The upper half of a robot's controller case lets pupils reach every port while it covers the rest of the board. Measure from z = 0 under the case, centred, x forward.

The lower half meets it at z = 13: outline 53 x 56 mm, 4 mm corners, and a lip 1.4 mm high and 0.9 thick, 1 mm in from the outside. The port board's top is at z = 21.6. Screws of 2.2 mm come up through it at (±19.5, ±21) and end at z = 27.7.

On the board are two 12 x 3 pin headers at (0, 10.5) and (0, 19.5), an 8 x 3 at (5.6, -19.5) and a 4 x 3 at (-10.8, -19.5), all at 2.54 mm. A camera socket of 4.5 x 13.9 mm is at (-19.5, -4) and a lamp at (-14.3, -13). Fitted three-pin plugs stand to z = 38, the camera's to z = 30, and all are pulled by hand. A speaker, 15 mm across and 3 high, must find a place and be heard. The electronics give off some heat. 2,000 a year.

Fingers need something to grip, so the top is at z = 30 and leaves 8 mm of each three-pin plug standing out. It is an ABS moulding with 1.8 mm walls, and the mould's cavity forms all the openings in the top without slides.

One window of 31.9 x 18 mm serves both long headers; a bar between them would only get in the way of the plugs. A second window takes the two short headers, and a third the camera socket, in a field sunk by 0.5 mm that marks it. Fingers can't grip the camera's plug itself: it stands only 0.5 mm out of that field, the 6 mm wide window has no room for them beside it, and pupils would tug at its wires. So the designer of the camera's lead is asked for a fabric pull tab on the plug, glued round the 2.4 mm of it that stays above the socket and standing 10 mm above the top. The window leaves 0.7 mm or more round the plug for the fabric. The lamp has a 1.6 mm hole; there is also a pinhole.

Four bosses, 4.8 mm across, come down to the board at z = 21.6 and clamp it as the screws pull up into them. The speaker is glued into a ring 1.2 mm high under the top, beneath a group of small holes. Ten slots along one edge let warm air out. A rebate inside the rim takes the lower half's lip.

The part in build123d (millimetres):

```python
"""Controller lid. Upper half of the controller: its bosses clamp the port board on the lower half."""

from build123d import *

DRAFT = 0.6
CASE_LONG, CASE_WIDE, CASE_HIGH, CASE_SEAM, CASE_WALL = 53, 56, 30, 13, 1.8
CASE_SCREWS_AT = [(x, y) for x in (-19.5, 19.5) for y in (-21, 21)]
PCB = 1.6
PORT_BOARD_Z = 20
PITCH = 2.54
SERVO_HEADERS, SERVO_PORTS, ANALOGUE_PORTS = [(0, 10.5), (0, 19.5)], 12, 8
ANALOGUE_AT = (5.6, -19.5)
CAMERA_PORT_AT = (-19.5, -4)
LAMP_AT = (-14.3, -13)
PINHOLE_AT, FIELD_AT, FIELD, FIELD_DEEP = (17, 3), (-17.7, -4.6), (12, 19), 0.5
SPEAKER_AT = (2, -4.5)
SPEAKER_D = 15
CASE_CORNER = 4


def case_form(inset, high):
    """The controller's outline at its seam, drawn in by inset and drafted up or down from there."""
    with BuildPart() as form:
        with BuildSketch(Plane.XY.offset(CASE_SEAM)):
            RectangleRounded(CASE_LONG - 2 * inset, CASE_WIDE - 2 * inset, CASE_CORNER - inset)
        extrude(amount=high, taper=DRAFT)
    return form.part


def lid_openings():
    """Windows over the ports, a sunk field round the camera's, holes over lamp and speaker, a pinhole, and a row of vents along one edge."""
    with BuildPart() as openings:
        with BuildSketch(Plane.XY.offset(CASE_HIGH)):
            with Locations((0, (SERVO_HEADERS[0][1] + SERVO_HEADERS[1][1]) / 2)):
                RectangleRounded(SERVO_PORTS * PITCH + 1.4, SERVO_HEADERS[1][1] - SERVO_HEADERS[0][1] + 3 * PITCH + 1.4, 0.6)
            with Locations((0, ANALOGUE_AT[1])):
                RectangleRounded((ANALOGUE_PORTS + 4) * PITCH + 2.2, 3 * PITCH + 1.2, 0.6)
            with Locations(CAMERA_PORT_AT):
                RectangleRounded(6, 15.4, 0.6)  # with room for the fabric of the plug's pull tab
            with Locations(LAMP_AT, PINHOLE_AT):
                Circle(0.8)
            with Locations(SPEAKER_AT), HexLocations(1.5, 3, 3):
                Circle(0.9)
            with Locations((0, -CASE_WIDE / 2)), GridLocations(3.4, 0, 10, 1):
                Rectangle(1.6, 2 * CASE_WALL + 2)
        extrude(amount=-2.9, taper=3)
        with BuildSketch(Plane.XY.offset(CASE_HIGH)):
            with Locations(FIELD_AT):
                RectangleRounded(*FIELD, 1)
        extrude(amount=-FIELD_DEEP, taper=10)
    return openings.part


with BuildPart() as lid:
    add(case_form(0, CASE_HIGH - CASE_SEAM))
    fillet(lid.faces().sort_by(Axis.Z)[-1].edges(), 2)
    add([case_form(CASE_WALL, CASE_HIGH - CASE_SEAM - CASE_WALL), case_form(CASE_WALL / 2, 1.6)], mode=Mode.SUBTRACT)
    with BuildSketch(Plane.XY.offset(CASE_HIGH - CASE_WALL)):
        with Locations(*CASE_SCREWS_AT):
            Circle(2.4)
    extrude(amount=PORT_BOARD_Z + PCB - CASE_HIGH + CASE_WALL, taper=DRAFT)
    with BuildSketch(Plane.XY.offset(PORT_BOARD_Z + PCB)):
        with Locations(*CASE_SCREWS_AT):
            Circle(0.9)
    extrude(amount=CASE_HIGH - CASE_WALL - PORT_BOARD_Z - PCB + 0.3, taper=DRAFT, mode=Mode.SUBTRACT)
    with BuildSketch(Plane.XY.offset(CASE_HIGH - CASE_WALL)):  # seat of the speaker
        with Locations(SPEAKER_AT):
            Circle(SPEAKER_D / 2 + 1.3)
            Circle(SPEAKER_D / 2 + 0.1, mode=Mode.SUBTRACT)
    extrude(amount=-1.2)
    add(lid_openings(), mode=Mode.SUBTRACT)

result = lid.part
```
